Design the piece that hangs a suction cup from its holder and carries the air. The holder has a female G1/4 port, tapped at least 8 mm deep, with a 13.3 x 17 x 1.5 mm sealing ring; fitters use a 17 mm spanner.

The cup's core is an aluminium disc 4 mm thick, moulded into rubber but open at its centre from both sides. Taking its top face as zero, it has a 10 mm hole, countersunk at 90 degrees from -2.8 mm to the underside. A 1 mm rubber skin with a 14.5 mm opening covers the top, and no air may leak under it. The holder's ring may sit up to 12 mm above zero; 1.5 mm is free below the disc.

It sees a 397 N pull, 150 N upward at 40 mm radius, unscrewing by the cup's rim, and 150 °C. Yearly need: 5,000.

Hexagon bar of 17 mm brings its own spanner flats, so I turn the piece from that, in 6061-T6 to keep it light.

A knurled spigot, 10.08 mm across, presses into the disc and resists twisting. Its hollow end is rolled into the countersink as a 12 mm head, with a bead 0.6 mm below the disc. The off-centre push levers about the edge of the 14 mm boss: 150 × 33 / 7 = 707 N on a 41 mm² wall, or 17 MPa.

The boss seats on metal. Outside it a 16.8 mm step stops 0.75 mm above the disc and squeezes the skin by a quarter, which shuts the leak path along the knurl.

Above the hexagon a second 16.8 mm face, 7.5 mm over the disc, takes the holder's ring, and a 13.2 mm cone centres it. The stud is 8 mm long. The 4 mm air bore starts above the hollow end, so riveting can't pinch it.

CAD program (CadQuery, mm):

```python
"""Connector. Bored hexagon stud, as riveted into the disc, or as turned, before its hollow tail is rolled over."""

import math
import cadquery as cq

SKIN = 1  # depth of the silicone over the disc
DISC_T = 4  # as rolled, +-0.15
DISC_HOLE_D = 10  # reamed H7
LEAD_IN = 0.3  # on the hole's mouth and the spigot's tip
GRIP = 2.8  # +-0.05 from the top face down to the 90 degree countersink
THREAD_D = 13.157
STUD_L = 8
RELIEF_D = 11
RELIEF_L = 2.7
RING_SEAT_D = 13.2  # this cone centres the holder's G1/4 sealing ring, 13.3 x 17 x 1.5
COLLAR_D = 16.8  # round steps on the hexagon: the upper seals on the holder's ring, the lower on the cup's skin
SQUEEZE = 0.25  # the lower step presses the skin by a quarter, which shuts the way along the knurl
BOSS_D = 14  # bears on the bare disc, so that the silicone carries no load and keeps its squeeze
SEAL_FACE_H = 0.3
HEX_AF = 17  # 17 mm spanner
HEX_H = 6.2
BORE_D = 4
BORE_CHAMFER = 0.1
SPIGOT_D = DISC_HOLE_D + 0.08  # knurled and pressed into the disc
TAIL_D = DISC_HOLE_D - 0.2  # the spigot's smooth, hollow end: first its pilot, then its rivet
TAIL_L = 1.5  # stands out of the disc before it is rolled over
TAIL_BORE_D = 7  # takes the riveting tool's pilot, and keeps the moving metal away from the air passage
DRILL_POINT = 118  # floor of that counterbore
RIVET_D, RIVET_MOUTH_D = 12, 8.5  # the tail as rolled over into the countersink
RIVET_H, RIVET_R = 0.6, 0.5  # its surplus stands free below the disc as a bead
COUNTERSINK_H = DISC_T - GRIP
COUNTERSINK_D = DISC_HOLE_D + 2 * COUNTERSINK_H
HEX_Z = DISC_T + SKIN  # the connector's heights count from the disc's underside
SEAL_FACE_Z = HEX_Z + HEX_H + SEAL_FACE_H
CONNECTOR_L = SEAL_FACE_Z + STUD_L
TAIL_POINT_H = TAIL_BORE_D / 2 / math.tan(math.radians(DRILL_POINT / 2))
STUD_CHAMFER = (THREAD_D - RELIEF_D) / 2
RING_SEAT_H = (RING_SEAT_D - RELIEF_D) / 2
STUD = [(RING_SEAT_D / 2, SEAL_FACE_Z),
        (RELIEF_D / 2, SEAL_FACE_Z + RING_SEAT_H),
        (RELIEF_D / 2, SEAL_FACE_Z + RELIEF_L - STUD_CHAMFER),
        (THREAD_D / 2, SEAL_FACE_Z + RELIEF_L),
        (THREAD_D / 2, CONNECTOR_L - STUD_CHAMFER),
        (RELIEF_D / 2, CONNECTOR_L)]
TAIL = [(TAIL_D / 2 - LEAD_IN, -TAIL_L),
        (TAIL_D / 2, LEAD_IN - TAIL_L),
        (TAIL_D / 2, COUNTERSINK_H - LEAD_IN),
        (SPIGOT_D / 2, COUNTERSINK_H)]
FOOT = [(SPIGOT_D / 2, DISC_T),
        (BOSS_D / 2, DISC_T),
        (BOSS_D / 2, HEX_Z - SQUEEZE),
        (COLLAR_D / 2, HEX_Z - SQUEEZE),
        (COLLAR_D / 2, HEX_Z)]
riveted = True

if riveted:
    end = [(RIVET_MOUTH_D / 2, -RIVET_H), (RIVET_D / 2, -RIVET_H),
           *((d / 2, (COUNTERSINK_D - d) / 2) for d in (RIVET_D, SPIGOT_D))]
else:
    end = [(TAIL_BORE_D / 2, -TAIL_L), *TAIL]

connector = (
    cq.Workplane("XY", origin=(0, 0, HEX_Z))
    .polygon(6, HEX_AF / math.cos(math.radians(30)))
    .extrude(HEX_H)
    # Sealing face
    .faces(">Z").workplane()
    .circle(COLLAR_D / 2)
    .extrude(SEAL_FACE_H)
)
# Ring seat, relief and G1/4 thread
stud = (
    cq.Workplane("XZ")
    .polyline([(0, SEAL_FACE_Z), *STUD, (0, CONNECTOR_L)])
    .close()
    .revolve(360, (0, 0, 0), (0, 1, 0))
)
# Counterbored end, spigot, boss and lower step
spigot = (
    cq.Workplane("XZ")
    .polyline([(0, COUNTERSINK_H + TAIL_POINT_H), (TAIL_BORE_D / 2, COUNTERSINK_H), *end, *FOOT, (0, HEX_Z)])
    .close()
    .revolve(360, (0, 0, 0), (0, 1, 0))
)
if riveted:
    spigot = spigot.faces("<Z").edges(cq.selectors.RadiusNthSelector(-1)).fillet(RIVET_R)
connector = connector.union(stud).union(spigot)
# Air passage
connector = (
    connector.faces(">Z").workplane(origin=(0, 0, CONNECTOR_L))
    .cskHole(BORE_D, BORE_D + 2 * BORE_CHAMFER, 90)
)

result = connector
```
